Design the core of an omni wheel, 82 mm across, for a carpet robot. Each robot has four, so 8,000 a year. Datum: the wheel's middle, with z along the axle.

- Sixteen rollers in two rows of eight, at z = ±10, centred on a 33 mm radius; the rows are staggered 22.5°. Each is 16 mm long and 16 mm across its belly, on a steel pin 2.5 x 20 mm that lies tangent to the wheel. The pin turns in the frame and takes the end thrust. The rubber must touch nothing.
- A cover on each side meets the frame at z = ±10 and holds the other half of each pin. It has four 2.5 mm holes at 28.5 mm radius, midway between rollers, for 2.2 mm thread-forming screws that reach up to 6.5 mm into the frame.
- A fixed ring, 42 mm outside, passes through. Only the covers run on it.

Load: 40 N on one roller, 1 N m drive torque through one cover. Dust and lint.

Forty newtons on the middle of a roller is 20 N at each pin end. But just before the next roller takes over, the load stands at the roller's end, 8 mm from its middle. The pin is held about 9.1 mm from there on each side, so the nearer end carries 40 x (9.1 + 8) / 18.2 = 38 N. About 1.2 mm of the 2.5 mm pin is held there, between frame and cover, so the seat sees 38 / (1.2 x 2.5) = 13 MPa. Glass-filled nylon carries that and stays stiff at the thin cheeks.

The pins lie in the frame's two end faces, so each seat is an open half-round groove, 2.7 mm wide and 20.2 mm long. A two-plate mould split at mid-web forms them without slides. The closed groove ends take the thrust, and the cheeks stand 0.4 mm off the rubber.

A 2.4 mm web ties both sets of spokes and clears the roller bellies by 0.8 mm. The sleeve's bore is at least 42.9 mm, so it can't rub on the ring. Every spoke has a 1.8 mm pilot hole, though only four a side are used: a cover then fits in any of eight positions. At 1 N m each of the four screws carries about 9 N.

The model, in CadQuery:

```python
"""Wheel frame."""

import math
import cadquery as cq

SMALL_PILOT_D = 1.8
WHEEL_R = 41
ROLLER_R, ROLLER_L, ROLLER_COUNT, ROW_Z, ROLLER_PIN = 8, 16, 8, 10, (2.5, 20)
PIN_PLAY = 0.2
PIN_END_PLAY = 0.1
ROLLER_GAP = 0.4
ROLLER_PITCH_R = WHEEL_R - ROLLER_R
RING_D = 42
RING_PLAY = 0.3
RIM_R = 24
SPOKE_SCREW_R = 28.5


def tan(degrees):
    return math.tan(math.radians(degrees))


def polar(r, degrees):
    return r * math.cos(math.radians(degrees)), r * math.sin(math.radians(degrees))


def outline(corners, z=0.0, grow=0.0):
    """A closed wire at height z through counterclockwise corners (x, y) or (x, y, radius), moved outward by grow."""
    spots, turns = [cq.Vector(c[0], c[1], z) for c in corners], []
    for k, spot in enumerate(spots):
        come = (spot - spots[k - 1]).normalized()
        go = (spots[(k + 1) % len(spots)] - spot).normalized()
        left = math.copysign(1, come.cross(go).z)
        half = math.acos(max(-1, min(1, come.dot(go)))) / 2
        out = cq.Vector(come.y + go.y, -come.x - go.x, 0).normalized()
        tip = spot + out * (grow / math.cos(half))
        r = max(corners[k][2] + left * grow, 0.2) if len(corners[k]) > 2 else 0
        middle = tip - out * (left * r * (1 / math.cos(half) - 1))
        turns.append((tip - come * (r * math.tan(half)), middle, tip + go * (r * math.tan(half)), r))
    edges = []
    for (start, middle, end, r), following in zip(turns, turns[1:] + turns[:1]):
        if r:
            edges.append(cq.Edge.makeThreePointArc(start, middle, end))
        if (following[0] - end).Length > 1e-4:
            edges.append(cq.Edge.makeLine(end, following[0]))
    return cq.Wire.assembleEdges(edges)


def taper(corners, root, tip, draft=0.7):
    """The outline drawn from height root to tip, narrowing by draft."""
    return cq.Solid.makeLoft([outline(corners, root), outline(corners, tip, -abs(tip - root) * tan(draft))], True)


def pilot(x, y, mouth, end, d):
    """A cored hole for a thread-forming screw, d across at half its depth."""
    depth = abs(end - mouth)
    slope = depth * tan(0.6) / 2
    way = cq.Vector(0, 0, math.copysign(1, end - mouth))
    return cq.Solid.makeCone(d / 2 + slope, d / 2 - slope, depth, cq.Vector(x, y, mouth), way)


def roller_angles(row):
    """Where the rollers of the outer (1) or inner (-1) row stand."""
    return [(k + (row < 0) / 2) * 360 / ROLLER_COUNT for k in range(ROLLER_COUNT)]


def spoke_angles(row):
    return [a + 180 / ROLLER_COUNT for a in roller_angles(row)]


def spoke_outline():
    """Two cheeks that carry the ends of neighbouring pins."""
    def spot(out, along):
        a = math.pi / ROLLER_COUNT
        return out * math.cos(a) + along * math.sin(a), out * math.sin(a) - along * math.cos(a)
    face, back = ROLLER_L / 2 + ROLLER_GAP, ROLLER_PIN[1] / 2 + 1.15
    side = [
        (RIM_R - 1, 1),
        spot(22.5, face),
        (*spot(ROLLER_PITCH_R + 3.2, face), 0.8),
        (*spot(ROLLER_PITCH_R + 3.2, back), 0.8),
        spot(29, back),
    ]
    return [(c[0], -c[1], *c[2:]) for c in side] + side[::-1]


def pin_seat(row):
    half = ROLLER_PIN[1] / 2 + PIN_END_PLAY
    return (
        cq.Workplane("XZ", origin=(ROLLER_PITCH_R, half, row * ROW_Z))
        .circle((ROLLER_PIN[0] + PIN_PLAY) / 2)
        .extrude(2 * half)
    )


inside = (RING_D + RING_PLAY) / 2 + 0.3  # clear of the ring: the wheel runs on its two covers
frame = (
    cq.Workplane("XZ")
    .polyline([
        (inside + 0.15, -ROW_Z),
        (RIM_R - 0.1, -ROW_Z),
        (RIM_R, -1.2),
        (ROLLER_PITCH_R + 2, -1.2),
        (ROLLER_PITCH_R + 2, 1.2),
        (RIM_R, 1.2),
        (RIM_R - 0.1, ROW_Z),
        (inside + 0.15, ROW_Z),
        (inside, 0),
    ])
    .close()
    .revolve(360, (0, 0, 0), (0, 1, 0))
)
for row in (1, -1):
    spoke = cq.Workplane(obj=taper(spoke_outline(), 0, row * ROW_Z, 0.55))
    for a in spoke_angles(row):
        frame = frame.union(spoke.rotate((0, 0, 0), (0, 0, 1), a))
    seat = pin_seat(row)
    for a in roller_angles(row):
        frame = frame.cut(seat.rotate((0, 0, 0), (0, 0, 1), a))
    for a in spoke_angles(row):
        x, y = polar(SPOKE_SCREW_R, a)
        frame = frame.cut(cq.Workplane(obj=pilot(x, y, row * ROW_Z, row * 1.5, SMALL_PILOT_D)))

result = frame
```
